At the front of a free-standing machine's base, a lengthwise tube must pass its load into a cross member, and this part joins the two; 25 are needed a year. Taking the tube's centre as datum, the tube is 100 mm wide, 160 mm high and 5 mm thick and ends on the part's rear face, while on the front face a 15 mm cross member lies with its top 35 mm below the centre, and two upright 10 mm gussets with inner faces at ±100 mm rise from it to 79 mm above the centre. The feet on the cross member stand 440 mm to either side of the centre and push up with 2 kN at 128 mm ahead of the front face, possibly all on one side, the floor is 180 mm below the centre, and the base stands indoors in a weld shop.

The gussets stand 50 mm outside the tube's walls, so this plate has to carry their force sideways in bending. The feet make 2 kN × 128 mm = 256 N m. In the worst case one foot bears it all, 440 mm off the centre, and twists the cross member as well. The gussets' middles are 210 mm apart, so the near one is pushed up with 2 kN × (440 + 105) / 210 = 5.19 kN and the far one is pulled down with 3.19 kN. The near one then carries 5.19 kN × 128 mm = 664 N m, which over a height of about 110 mm is 6.04 kN. The gusset's middle is 55 mm outside the tube's wall, so a 60 mm high strip of 12 mm plate sees 6,040 × 55 / 1,440 = 231 MPa. That is just under the yield point of S235, 235 MPa, and leaves none of the usual reserve of 1.5. The cross member's own stiffness against twist, left out here, takes some of the load off, but too little is known of it to count on. The plate as drawn is therefore too thin and must become 15 mm thick, with the tube 3 mm shorter: 6,040 × 55 / 2,250 = 148 MPa, which S235 bears with a reserve of 1.6. Even so, both front feet should be set to carry alike when the machine is levelled.

S235 also welds readily to tube and gussets. The plate is laser-cut and tumbled, and needs no holes because everything on it is welded.

Its 236 × 172 mm outline follows from the seams. It leaves 6 mm above and below the tube and 8 mm outside each gusset for a fillet weld. It also closes the tube's end. The corners are rounded to 8 mm.

The part in CadQuery (millimetres):

```python
"""End plate, drawn lying on its rear face: the origin is the tube's centre at that face, y points up on the machine and z forward."""

import cadquery as cq

END_PLATE_W, END_PLATE_T, END_PLATE_H = 236, 12, 172

result = (
    cq.Workplane("XY")
    .box(END_PLATE_W, END_PLATE_H, END_PLATE_T, centered=(True, True, False))
    .edges("|Z")
    .fillet(8)
)
```
